A thermistor bead, 2 across and 1.9 long, has to feel the temperature of fresh or salt water through the plastic wall of a probe, at up to 2 bar. Measured from a flat seat in the wall, there is a 7.3 recess outside, with a steel guard 2.2 above the seat; inward a 5.6 hole runs through 1.6 of wall into a cavity that is later filled with epoxy, where a circuit board lies 7.5 below the seat. The piece that carries the bead must keep the water out before and after the epoxy sets, and 5,000 are wanted a year.

Heat has to pass quickly and salt water must not corrode the piece, so it is 316 stainless, turned from bar in one set-up.

A head 7 across and 0.8 thick rests on the seat. The load is 0.2 x 24.6 mm² = 5 N, and it pushes the head onto the seat. The stem is 5.5 across and 4.2 long. A blind 2.1 hole, a stock drill size, brings the bead up to the underside of the head, with 0.8 of steel between it and the water. The hole's end is flat, so a flat-ended drill finishes it in the same set-up: the 118° point of an ordinary one is 1.05 / tan 59° = 0.63 long, and at full depth would leave only 0.17 of steel.

Two equal grooves, 1.5 wide with a 4.05 root, are cut in the stem. The first lies within the wall and takes an O-ring of 1 mm cord; the room is (5.6 - 4.05) / 2 = 0.78, so it is squeezed 22%. The second lies in the cavity, where the epoxy grips it and keeps the button from coming out.

The part in OpenSCAD (millimetres):

```openscad
// Thermistor button.

$fn = 96;

BUTTON_D = 5.5;
BUTTON_HEAD = [7, 0.8];
BEAD_D = 2.1;
// one groove for its O-ring, one for the potting to grip
BUTTON_ROOT = 4.05;
BUTTON_GROOVE = 1.5;
BUTTON_LAND = 0.6;
BUTTON_L = 2 * (BUTTON_GROOVE + BUTTON_LAND);

r = BUTTON_HEAD[0] / 2;
high = BUTTON_HEAD[1];

module button() {
    rotate_extrude()
        difference() {
            polygon([
                [BEAD_D / 2, -BUTTON_L],
                [BUTTON_D / 2, -BUTTON_L],
                [BUTTON_D / 2, 0],
                [r, 0],
                [r, high - 0.3],
                [r - 0.3, high],
                [0, high],
                [0, 0],
                [BEAD_D / 2, 0]
            ]);
            for (z = [0, -BUTTON_L / 2])
                translate([BUTTON_ROOT / 2, z - BUTTON_GROOVE])
                    square([r - BUTTON_ROOT / 2, BUTTON_GROOVE]);
        }
}

button();
```
